- Holds nozzle, igniter and flame sensor behind a combustion chamber, and swirls fan air in round the spray.
- Datum: the chamber wall's rear face, on the axis; z rearward; angles counterclockwise from x, seen from the rear.
- Wall: No. 10 screws at radius 78 mm, at 28° and every 72° on.
- Air ring: 1 mm sheet at z = 0, opening 84 mm. Five M4 x 8 screws hold it to this part at radius 59.9 mm, at 41.3° and every 72° on.
- Nozzle holder: seat at z = 30, nose 19.9 mm across, hexagon 22 mm, flats facing ±y. It mustn't turn.
- Spark plug: M14 x 1.25, 12 mm reach, seat at z = 38, y = 32.
- Flame sensor: sight line 12 mm wide at y = -34, its bracket on M4 screws at x = ±15.
- Earth screw: M4 at x = 32.
- About 110 °C, in the fan's air.
- 1,500 a year.

Vanes, posts, bosses and a floor in one piece would take many welds in sheet. At 1,500 a year a small die pays, so this is an A380 die casting.

A 4 mm floor, 104 mm across, stands 26 mm off the wall on five vanes. Air enters between them, and their 35° slant makes it swirl. Each vane ends in a 14 mm post with a cored screw hole, and carries a 10 mm boss for the air ring. The ring's screws engage 8 − 1 − 0.5 (lock washer) = 6.5 mm, or 1.6 diameters.

The die parts under the floor, and everything has at least 2° of draft. The vanes thin from 4.4 mm at the floor to 2.6 mm at the wall.

The plug gets a boss 8 mm high, which with the floor makes up its 12 mm reach. Two ribs stand 0.2 mm from the holder's flats and stop it turning. The metal enters at the centre, where the holder's 20 mm hole later removes the sprue. Threads are tapped in a jig.

The model, in build123d:

```python
"""Burner body."""

from math import hypot, radians, tan
from build123d import *

CLEAR = 5.5
STUD_HOLE = 4.5
AIR_ANGLE = 28
VANES = 5
ORIFICE_BOSS, ORIFICE_INSET, HEAD_SCREW, HEAD_PITCH, HEAD_TAP = 10, 24, 4, 0.7, 8.5
CUP_R, CUP_H, CUP_T, CUP_SKIRT, DRAFT = 52, 26, 4, 8, 2
POST_R, POST_D, VANE_L, VANE_T, VANE_SWIRL = 78, 14, 42, 4.4, -35
PLUG_Y = 32
PLUG_BOSS = 23
PLUG_BOSS_H = 8
PLUG_THREAD = 14
SIGHT_Y = -34
SIGHT_D = 12
CELL_SCREWS = 30
ADAPTER_AF = 22
ADAPTER_HOLE = 20
RIB_L, RIB_W, RIB_H, RIB_GAP, BURNER_STUD = 20, 5, 6, 0.2, (32, 0)
CUP_TOP = CUP_H + CUP_T
SIDES = (-1, 1)
UP = (Align.CENTER, Align.CENTER, Align.MIN)


def ring(count, r, start=0):
    return [Rot(0, 0, start + 360 / count * k) * Pos(r, 0, 0) for k in range(count)]


def turned(*points):
    """A round body from its (r, z) outline."""
    with BuildPart() as body:
        with BuildSketch(Plane.XZ):
            Polygon(*points, align=None)
        revolve(axis=Axis.Z)
    return body.part


POSTS = ring(VANES, POST_R, AIR_ANGLE)
VANE_LINES = [p * Rot(0, 0, VANE_SWIRL) for p in POSTS]
ORIFICE_HOLES = [p * Pos(-ORIFICE_INSET, 0, 0) for p in VANE_LINES]
CELL_HOLES = [Pos(s * CELL_SCREWS / 2, SIGHT_Y, 0) for s in SIDES]


def inside_corners(solid):
    def hollow(edge):
        normals = [f.normal_at(edge @ 0.5) for f in solid.faces() if edge in f.edges()]
        return normals[0].dot(normals[-1]) < 0.99 and solid.is_inside(edge @ 0.5 + (normals[0] - normals[-1]) * 0.05)
    return solid.edges().filter_by(hollow)


def burner_cores():
    """The tapered holes that are cast in: through the posts, and for the spark plug."""
    with BuildPart() as pins:
        with Locations(*POSTS):
            Cone(CLEAR / 2 + CUP_TOP * tan(radians(DRAFT)), CLEAR / 2, CUP_TOP, align=UP)
        with Locations((0, PLUG_Y, CUP_H)):
            Cone(6, 5.3, CUP_T + PLUG_BOSS_H, align=UP)
    return pins.part


def burner_casting():
    """A shallow cup on five slanted vanes, each with a boss for the orifice and ending in a screw post; the die parts under the cup's floor."""
    parting = Plane.XY.offset(CUP_H)
    vanes = [p * Pos(-VANE_L / 2, 0, 0) for p in VANE_LINES]
    with BuildPart() as part:
        with BuildSketch(parting) as floor:
            Circle(CUP_R)
            with Locations(*vanes):
                SlotCenterToCenter(VANE_L, POST_D + 3)
            fillet(floor.vertices().filter_by(lambda v: abs(hypot(v.X, v.Y) - CUP_R) < 0.01), 3)
        extrude(amount=CUP_T, taper=DRAFT)
        with BuildSketch(parting):
            with Locations(*vanes):
                SlotCenterToCenter(VANE_L, VANE_T)
        extrude(amount=-CUP_H, taper=DRAFT)
        for d, places in ((POST_D, POSTS), (ORIFICE_BOSS, ORIFICE_HOLES)):
            with Locations(*places):
                Cone(d / 2 - CUP_H * tan(radians(DRAFT)), d / 2, CUP_H, align=UP)
        add(turned((CUP_R - 1.5, CUP_H), (CUP_R - 5.5, CUP_H), (CUP_R - 5, CUP_H - CUP_SKIRT), (CUP_R - 2, CUP_H - CUP_SKIRT)))
        with BuildSketch(Plane.XY.offset(CUP_TOP)):
            with Locations((0, PLUG_Y)):
                Circle(PLUG_BOSS / 2)
        extrude(amount=PLUG_BOSS_H, taper=DRAFT)
        fillet(inside_corners(part.solid()), 1)
        with BuildSketch(Plane.XY.offset(CUP_TOP)):  # two ribs that keep the adapter from turning
            with GridLocations(1, ADAPTER_AF + RIB_W + 2 * RIB_GAP, 1, 2):
                SlotOverall(RIB_L, RIB_W)
        extrude(amount=RIB_H, taper=DRAFT)
        fillet(inside_corners(part.solid()).filter_by(lambda e: abs(e.center().Z - CUP_TOP) < 0.01), RIB_GAP)
        add(burner_cores(), mode=Mode.SUBTRACT)
    return part.part


BODY_HOLES = [(ADAPTER_HOLE, [Pos(0, 0, 0)]), (SIGHT_D, [Pos(0, SIGHT_Y, 0)]), (STUD_HOLE, [Pos(*BURNER_STUD, 0)])]

with BuildPart() as part:
    add(burner_casting())
    for d, places in (*BODY_HOLES, (PLUG_THREAD, [Pos(0, PLUG_Y, 0)]), (HEAD_SCREW, CELL_HOLES)):
        with Locations((0, 0, CUP_H)), Locations(*places):
            Cylinder(d / 2, CUP_T + PLUG_BOSS_H, align=UP, mode=Mode.SUBTRACT)
    with Locations(*ORIFICE_HOLES):
        Cylinder(HEAD_SCREW / 2, HEAD_TAP, align=UP, mode=Mode.SUBTRACT)
        Cylinder((HEAD_SCREW - HEAD_PITCH) / 2, HEAD_TAP + 3 * HEAD_PITCH, align=UP, mode=Mode.SUBTRACT)

result = part.part
```
